Water and gas leave our rinsing bowl through a round hole, 50 mm across, in its flat stainless back wall. Design the outlet that connects this hole to the drain hose.

Measure from the wall's rear face, along the hole's axis, which falls 10° to the rear. The hose is a moulded silicone elbow with a bore of 53.5, to be stretched on slightly. Its end stands 18 behind the wall and its bend begins at 57. A hose clip, 12 wide, sits from 30 to 42.

The outlet passes up to 17 l/min of deionised water during the rinse, and afterwards 270 l/min of nitrogen at 70 °C. There is no pressure to speak of. No water may stay behind, and nothing may corrode. The bowl sways by tenths of a millimetre, which the hose takes up. Plan for 150 a year.

A plain piece of tube does this job: 316L, 54 x 2, sawn to 50 mm and welded to the bowl's back wall. The low-carbon steel keeps the weld from rusting in deionised water.

The bore is 50, the same as the hole. With no step between them and a fall of 10°, the outlet empties itself.

At 54 outside, the tube stretches the hose by 0.5 mm, and the clip does the rest. Its 2 mm wall backs up the clip.

The length follows from the hose. The first 18 mm stay bare for the weld, the next 32 carry the hose, and the tube ends 8 mm beyond the clip. It also stops 7 mm before the bend, so its edge does not press into the curve.

The flow is easy: 17 l/min is 283 cm³/s, and through 19.6 cm² that makes 0.14 m/s. The nitrogen moves at 4,500 / 19.6 = 230 cm/s.

CAD program (OpenSCAD, mm):

```openscad
// Drain spigot.

$fn = 192;

SCOOP_R = 25;
SPIGOT_D = 54;
SPIGOT_LONG = 50;

eps = 0.01;

bore = 2 * SCOOP_R;

difference() {
    cylinder(d = SPIGOT_D, h = SPIGOT_LONG);
    translate([0, 0, -eps])
        cylinder(d = bore, h = SPIGOT_LONG + 2 * eps);
}
```
